A stepper motor rides on the turning head of a tape robot and walks round a fixed gear. This part sits on the motor's shaft and drives the head through 187 degrees, back and forth, all day.

Distances along the shaft start at the motor's face.

- Fixed gear: 100 teeth, module 1, pressure angle 20 degrees. It occupies 4.5 to 12.5 mm.
- Distance between the axes: 60 mm.
- Shaft: 5 mm with a flat 0.5 mm deep from 3.0 mm on; a clip's groove starts at 9.3 mm.
- Motor torque: 0.06 N m at most.
- The head must stop within a few tenths of a millimetre, quietly and without lubrication.
- Dry room, 10 to 35 °C; 2,000 a year.

The axis distance settles the gear: 60 mm less the fixed gear's pitch radius of 50 leaves 10 mm, so 20 teeth of module 1 and a ratio of 5. Acetal runs dry and quietly, and moulding gives the teeth without cutting.

The width of 6.3 mm fills the shaft from the start of its flat to the clip's groove, so the clip holds the part endways. Of this, 4.8 mm meets the fixed gear. The motor pushes with 0.06 N m / 10 mm = 6 N, which is 6 / (4.8 x 1 x 0.32) = 4 MPa at the tooth root.

The D-shaped bore is 0.06 mm under the shaft's diameter. It presses on without play, and the flat takes the torque.

A ring-shaped recess 4.1 mm deep leaves a web of 2.2 mm, a rim of 2 mm and a hub wall of 2.2 mm. Even walls shrink evenly and keep the teeth round. The teeth are thinned by 0.1 mm, which gives the mesh its running play.

The model, in FreeCAD:

```python
"""Turn pinion. z runs along the shaft, away from the motor; z = 0 is 3.0 mm from the motor's face."""

from math import acos, cos, pi, radians, sin, tan

import FreeCAD as App
import Part
from FreeCAD import Vector

PINION_W = 6.3
GEAR_WEB = 2.2
TURN_TEETH = 20
TURN_M = 1


def teeth(module, count):
    """An involute wheel of 20 degrees with a tooth on +x, thinned for backlash."""
    pitch = module * count / 2
    base, tip, root = pitch * cos(radians(20)), pitch + module, pitch - 1.25 * module
    involute = lambda r: tan(acos(base / r)) - acos(base / r)
    flank = [(r, (pi / 2 - 0.1) / count + involute(pitch) - involute(r)) for r in (base, pitch, tip)]
    foot = flank[0][1]
    step = 2 * pi / count
    at = lambda r, a: Vector(r * cos(a), r * sin(a), 0)
    outline = []
    for k in range(count):
        mid = k * step
        up = [at(r, mid - a) for r, a in flank]
        down = [at(r, mid + a) for r, a in flank[::-1]]
        gap = [
            down[2],
            at(root, mid + foot),
            at(root, mid + step - foot),
            at(base, mid + step - foot),
        ]
        outline += [
            Part.Arc(*up).toShape(),
            Part.makeLine(up[2], down[0]),
            Part.Arc(*down).toShape(),
        ]
        outline += [Part.makeLine(a, b) for a, b in zip(gap, gap[1:])]
    return Part.Face(Part.Wire(outline))


def recess(inner, outer, deep):
    """The ring that cores a moulded wheel from below: drafted, and rounded at its floor."""
    ring = Part.makeCone(outer / 2, outer / 2 - 0.1, deep).cut(
        Part.makeCone(inner / 2, inner / 2 + 0.1, deep)
    )
    floor = [e for e in ring.Edges if all(abs(v.Z - deep) < 1e-5 for v in e.Vertexes)]
    return ring.makeFillet(min(1.2, (outer - inner) / 5), floor)


module = TURN_M
count = TURN_TEETH
bore = 5 - 0.06
flat = 0.5 - 0.02

shaft = Part.makeCylinder(bore / 2, PINION_W).cut(
    Part.makeBox(bore, 2 * bore, PINION_W, Vector(bore / 2 - flat, -bore, 0))
)

result = (
    teeth(module, count)
    .extrude(Vector(0, 0, PINION_W))
    .cut(recess(bore + 4.4, module * (count - 2.5) - 4, PINION_W - GEAR_WEB))
    .cut(shaft)
)
Part.show(result)
```
